- Needed: 400 a year, four in each tracked robot.
- Job: tie the two side plates of a swinging rear arm together and keep them 100 mm apart, inner face to inner face.
- Datum: the sprocket's axle, with the drive shaft 190.1 mm away along +x.
- Each plate is 8 mm thick and has 8.5 mm holes at x 96, y ±14, one post to each pair of holes.
- The sprocket turns between the plates, within 80 mm of the axle. A fixed beam fills a radius of 44 mm about the drive shaft.
- Load: the track can push sideways with 850 N, shared by two posts. Axle and drive shaft housing carry the vertical loads.
- Wet and muddy.

The track's push is only 425 N per post, so the tightening of the end screws governs. Each post is a plain 6061-T6 bar, 15 mm across and turned to 100 mm, with square ends that set the distance between the plates.

Both ends are tapped M8, 13 mm deep, to suit the 8.5 mm holes. A 16 mm screw through the 8 mm plate engages 8 mm of thread. The bar leaves 3.5 mm of wall round the thread. Between the hole's edge and the 0.4 mm end chamfer, about 100 mm² bears on the plate, so 10 kN of tightening gives 100 MPa, well within this alloy.

At x 96, y 14 the post's centre is 97 mm from the axle. Its surface therefore clears the sprocket by 9.5 mm. It is anodised against the wet.

The model, in build123d:

```python
"""Arm post. The origin is the middle of the post, not the sprocket's axle; z runs along the post, from plate to plate."""

import math
from collections import namedtuple
from build123d import *

PITCH = {3: 0.5, 4: 0.7, 5: 0.8, 6: 1, 8: 1.25, 10: 1.5, 12: 1.75, 14: 1.5, 16: 1.5, 20: 1.5}
ARM_U = 50
UP = (0, 0, 1)
DOWN = (0, 0, -1)


def tan(angle):
    return math.tan(math.radians(angle))


Bore = namedtuple("Bore", "at along d depth kind")  # kind: clear, ream, tap (through), blind (tapped), dowel (blind, reamed), spot (flat seat), sink (countersunk)


def bores(points, level, along, d, depth, kind="clear"):
    """Holes that enter the plane at this level, square to it."""
    axis = [abs(v) for v in along].index(1)
    return [Bore((*p[:axis], level, *p[axis:]), along, d, depth, kind) for p in points]


def frame(at, z, x=None):
    return Location(Plane(origin=at, x_dir=x, z_dir=z))


def outline(points, plane=Plane.XY):
    """A closed face through (x, y) corners; a third number rounds the corner, or chamfers it if negative."""
    edges, ends = [], []
    for before, here, after in zip(points[-1:] + points[:-1], points, points[1:] + points[:1]):
        p, size = Vector(*here[:2]), here[2] if len(here) > 2 else 0
        a, b = (Vector(*before[:2]) - p).normalized(), (Vector(*after[:2]) - p).normalized()
        angle = math.radians(a.get_angle(b)) / 2
        back = size / math.tan(angle) if size > 0 else -size
        ends.append((p + a * back, p + b * back))
        if size > 0:
            edges.append(Edge.make_three_point_arc(p + a * back, p + (a + b).normalized() * (size / math.sin(angle) - size), p + b * back))
        elif size < 0:
            edges.append(Edge.make_line(*ends[-1]))
    edges += [Edge.make_line(a[1], b[0]) for a, b in zip(ends, ends[1:] + ends[:1]) if (a[1] - b[0]).length > 1e-6]
    face = Face(Wire.combine(edges, tol=1e-5)[0])
    return plane * (face if face.normal_at().Z > 0 else -face)


def half(profile):
    """Half the section of a round piece, as (radius, z)."""
    return outline(profile, Plane.XZ)


def core_depth(hole):
    return hole.depth + 2 * PITCH[hole.d]


def drill(holes):
    tools = []
    for h in holes:
        r = h.d / 2
        wall = [(r, 0), (r, h.depth), (0, h.depth)]
        if h.kind == "blind":
            core = r - PITCH[h.d] / 2
            wall[2:] = [(core, h.depth), (core, core_depth(h)), (0, core_depth(h) + core * tan(31))]
        if h.kind == "dowel":
            wall[2:] = [(r - 0.15, h.depth), (r - 0.15, h.depth + 0.5), (0, h.depth + 0.5 + (r - 0.15) * tan(31))]
        if h.kind == "sink":
            wall[:1] = [(2.1 * r, 0), (r, 1.1 * r)]
        tools.append(frame(h.at, h.along) * Solid.revolve(half([(0, 0), *wall]), 360, Axis.Z))
    if tools:
        add(tools, mode=Mode.SUBTRACT)


def turned(profile, holes=()):
    with BuildPart() as piece:
        revolve(half(profile), Axis.Z)
        drill(holes)
    return piece.part


def shaft(z, *steps, edge=0.6):
    """A stepped shaft from z on, each step (diameter, z at its end), with a lead-in on every shoulder."""
    points = [(0, z)]
    for k, (d, end) in enumerate(steps):
        before, after = steps[k - 1][0] if k else 0, steps[k + 1][0] if k + 1 < len(steps) else 0
        points += [(d / 2, z, -edge if d - before > 3 * edge else 0), (d / 2, end, -edge if d - after > 3 * edge else 0)]
        z = end
    return points + [(0, z)]


def end_taps(z0, z1, d=8, depth=15):
    return [*(bores([(0, 0)], z0, UP, d, depth, "blind") if z0 is not None else []), *(bores([(0, 0)], z1, DOWN, d, depth, "blind") if z1 is not None else [])]


def post(d, u):
    """Profile and holes of a post between two plates that stand u from its middle."""
    return shaft(-u, (d, u), edge=0.4), end_taps(-u, u, depth=13)


ARM_POST = post(15, ARM_U)

result = turned(*ARM_POST)
```
